- The middle member of two parallelograms that keep a robot's wrist level. It swings freely about the elbow.
- Datum: the elbow axis, X to the rear, Y up; depths run along the axis from the arm's middle plane toward the far side.
- Elbow: a matched bearing pair, 250 mm outside and 48 mm wide, from depth 63 to 111. The pair may be 0.6 mm under width and must be clamped.
- Rear pivot: 500 mm out at 28°. Front pivot: 360 mm out at 135°. Each takes a clamped 25 mm pin over 44 mm, centred at depths 87 and 72.
- A buffered post on the forearm swings in this part's plane. It strikes at (-165, 86), pushing along 38°, and at (116, -158), pushing along 29°. It needs the space between.
- Loads: about 1 kN at the pivots in work; 16 kN from the post and 14 kN at the rear pin in a hard stop.
- 150 a year. Its weight loads the shoulder.

Three bores at different depths, a large ring and two long legs make a shape to cast, not to cut from plate. It is sand-cast flat in A356, heat treated to T6 before machining. At 150 a year a pattern pays, and aluminium spares the shoulder.

The web is 26 mm thick, parted at its middle and drafted both ways. A window takes out metal between the legs. The hub is 290 mm across, which leaves about 20 mm round the bearings. The pivot bosses are 80 mm across and 44 mm long, each set to its own depth.

The front leg takes the post at one end of travel. A short tail at 299° takes it at the other, 195 mm from the axis, and the sector between stays open.

All three bores are cut in one set-up, since their spacing keeps the wrist level. The bearing seat ends at a lip and is 0.9 mm shorter than the pair, so a shim under the screwed cap clamps even a narrow pair.

The part in FreeCAD (millimetres):

```python
"""Bell crank. Z points to the near side, so the brief's depths are negative Z."""

import math

import FreeCAD as App
import Part
from FreeCAD import Vector

REAR_LEG, REAR_ANGLE = 500, 28  # short sides of the two parallelograms
FRONT_LEG, FRONT_ANGLE = 360, 135
PITCH = {3: 0.5, 4: 0.7, 5: 0.8, 6: 1, 8: 1.25, 10: 1.5, 12: 1.75, 16: 2, 20: 2.5}
TAP_DRILL = {3: 2.5, 4: 3.3, 5: 4.2, 6: 5, 8: 6.8, 10: 8.5, 12: 10.2, 16: 14, 20: 17.5}
CLEARANCE = {3: 3.4, 4: 4.5, 5: 5.5, 6: 6.6, 8: 9, 10: 11, 12: 13.5, 16: 17.5, 20: 22}
POINT = math.tan(math.radians(20))
LEAD_IN = 1
DRAFT = 1.2  # of the castings; the pattern maker's small fillets in their inside corners are left off
TIGHT = 0.02  # interference of bearing seats
UP = Vector(0, 0, 1)


def polar(r, angle, about=(0, 0)):
    return (about[0] + r * math.cos(math.radians(angle)), about[1] + r * math.sin(math.radians(angle)))


def ring(d, count, z=0, first=0):
    """Points evenly spaced on a circle."""
    return [(*polar(d / 2, first + 360 * k / count), z) for k in range(count)]


def outline(corners, z=0, inset=0):
    """A closed wire through counterclockwise corners (x, y) or (x, y, radius), at height z, moved inwards by inset."""
    ends = []
    for k, corner in enumerate(corners):
        before, here, after = (Vector(c[0], c[1], z) for c in (corners[k - 1], corner, corners[(k + 1) % len(corners)]))
        a, b = (before - here).normalize(), (after - here).normalize()
        half = math.acos(a.dot(b)) / 2
        bisector = (a + b).normalize()
        shift = inset if b.cross(a).z > 0 else -inset  # an inside corner moves the other way
        here = here + bisector * (shift / math.sin(half))
        if len(corner) == 2:
            ends.append((here, None, here))
            continue
        r = corner[2] - shift
        reach = r / math.tan(half)
        ends.append((here + a * reach, here + bisector * (r * (1 / math.sin(half) - 1)), here + b * reach))
    edges = []
    for (start, middle, end), following in zip(ends, ends[1:] + ends[:1]):
        if middle is not None:
            edges.append(Part.Arc(start, middle, end).toShape())
        edges.append(Part.LineSegment(end, following[0]).toShape())
    return Part.Wire(edges)


def drafted(corners, z, height, draft):
    """A plate that narrows from z to z + height."""
    inset = abs(height) * math.tan(math.radians(draft))
    return Part.makeLoft([outline(corners, z), outline(corners, z + height, inset)], True, True)


def barrel(r, z0, z1, at=(0, 0), draft=0):
    """A cylinder along Z; with draft it narrows from z0 to z1."""
    high, base, way = abs(z1 - z0), Vector(*at, z0), Vector(0, 0, z1 - z0)
    if draft:
        return Part.makeCone(r, r - high * math.tan(math.radians(draft)), high, base, way)
    return Part.makeCylinder(r, high, base, way)


def bore(at, d, depth):
    """A seat with a lead-in, cut upwards from the point "at"."""
    r = d / 2
    hole = Part.makeCylinder(r, depth, Vector(*at), UP)
    return hole.fuse(Part.makeCone(r + LEAD_IN, r, LEAD_IN, Vector(*at), UP))


def tapped(at, d, depth):
    """A blind thread, cut upwards from the point "at"."""
    pilot, deep = TAP_DRILL[d], depth + 2.5 * PITCH[d]
    thread = Part.makeCylinder(d / 2, depth, Vector(*at), UP)
    drill = Part.makeCylinder(pilot / 2, deep, Vector(*at), UP)
    tip = Part.makeCone(pilot / 2, 0, POINT * pilot / 2, Vector(*at) + UP * deep, UP)
    return thread.multiFuse([drill, tip])


BEARING = (25, 52, 15)  # 6205-2RS, in every link pivot
CRANK_BEARING = (200, 250, 24)  # 71840
BOSS_R = 40
BOSS_T = 44


def cast_boss(at, middle, parting, r=BOSS_R, thick=BOSS_T):
    """The two halves of a pin boss, drafted both ways from the parting."""
    return [barrel(r, parting, middle + way * thick / 2, at, 2 * DRAFT) for way in (-1, 1)]


CRANK_MID = -79
CRANK_TAIL, TAIL_FACE, TAIL_STRIKE = 299, 25, 195  # a tail on the crank's hub, which stops the post at one end of its travel
CRANK_REAR, CRANK_FRONT = polar(REAR_LEG, REAR_ANGLE), polar(FRONT_LEG, FRONT_ANGLE)
CRANK_T, CRANK_HUB_R = 26, 145
EYE_W, EYE_GAP = 35, 4
REAR_BOSS_MID = -(BOSS_T + 2 * EYE_GAP + EYE_W)
FRONT_BOSS_MID = -72
CRANK_LIP, CRANK_LIP_T, CRANK_LIP_D = -63, 5, 236
CRANK_BACK = CRANK_LIP - 2 * CRANK_BEARING[2]
NIP = 0.9  # the bearing seat is so much shorter than the matched pair, which may be 0.6 under size; a shim under the cap fills the gap
CRANK_OUTLINE = [polar(34, 222, CRANK_FRONT), (-128, 40), (0, -40), (112, 84), polar(34, -68, CRANK_REAR), polar(36, 72, CRANK_REAR), (105, 335, 1900), polar(36, 100, CRANK_FRONT)]
CRANK_WINDOW = [(-196, 238, 34), (-106, 122, 20), (0, 184, 150), (110, 123, 20), (300, 240, 26), (100, 278, 700)]
TAIL_OUTLINE = [(120, TAIL_FACE), (TAIL_STRIKE + 26, TAIL_FACE, 6), (TAIL_STRIKE + 26, TAIL_FACE + 36, 16), (95, TAIL_FACE + 75)]
CRANK_CAP_PCD = 272
CRANK_SEAT = bore((0, 0, CRANK_BACK + NIP), CRANK_BEARING[1] - 4 * TIGHT, 2 * CRANK_BEARING[2] - NIP)  # still tight when 30 K warmer
CRANK_THROAT = barrel(CRANK_LIP_D / 2, CRANK_LIP, CRANK_LIP + CRANK_LIP_T + 1)
CRANK_THREADS = [tapped(point, 6, 16) for point in ring(CRANK_CAP_PCD, 8, CRANK_BACK + NIP)]
CRANK_FIXINGS = [barrel(CLEARANCE[6] / 2, CRANK_MID + CRANK_T / 2, CRANK_MID - CRANK_T / 2, at) for at in ((-138, 108), (150, 128), (345, 228), (-165, 264))]  # for the screws that hold it on the mill
CRANK_PINS = [bore((*at, middle - BOSS_T / 2), BEARING[0], BOSS_T + 1) for at, middle in ((CRANK_REAR, REAR_BOSS_MID), (CRANK_FRONT, FRONT_BOSS_MID))]


def crank_casting():
    plates, tails, windows = [], [], []
    for way in (-1, 1):
        half = way * CRANK_T / 2
        plates.append(drafted(CRANK_OUTLINE, CRANK_MID, half, 3 * DRAFT))
        tails.append(drafted(TAIL_OUTLINE, CRANK_MID, half, 3 * DRAFT).rotated(Vector(0, 0, 0), UP, CRANK_TAIL))
        windows.append(drafted(CRANK_WINDOW, CRANK_MID + half, -half, 3 * DRAFT))
    casting = plates[0].fuse(plates[1])
    for window in windows:
        casting = casting.cut(window)
    near, far = CRANK_LIP + CRANK_LIP_T, CRANK_BACK + NIP
    hub = [barrel(CRANK_HUB_R, CRANK_MID, z, draft=2 * DRAFT) for z in (near, far)]
    bosses = cast_boss(CRANK_REAR, REAR_BOSS_MID, CRANK_MID) + cast_boss(CRANK_FRONT, FRONT_BOSS_MID, CRANK_MID)
    return casting.multiFuse(tails + hub + bosses).removeSplitter()


crank = crank_casting()
for tool in [CRANK_SEAT, CRANK_THROAT, *CRANK_THREADS, *CRANK_PINS, *CRANK_FIXINGS]:
    crank = crank.cut(tool)

result = crank.removeSplitter()
Part.show(result)
```
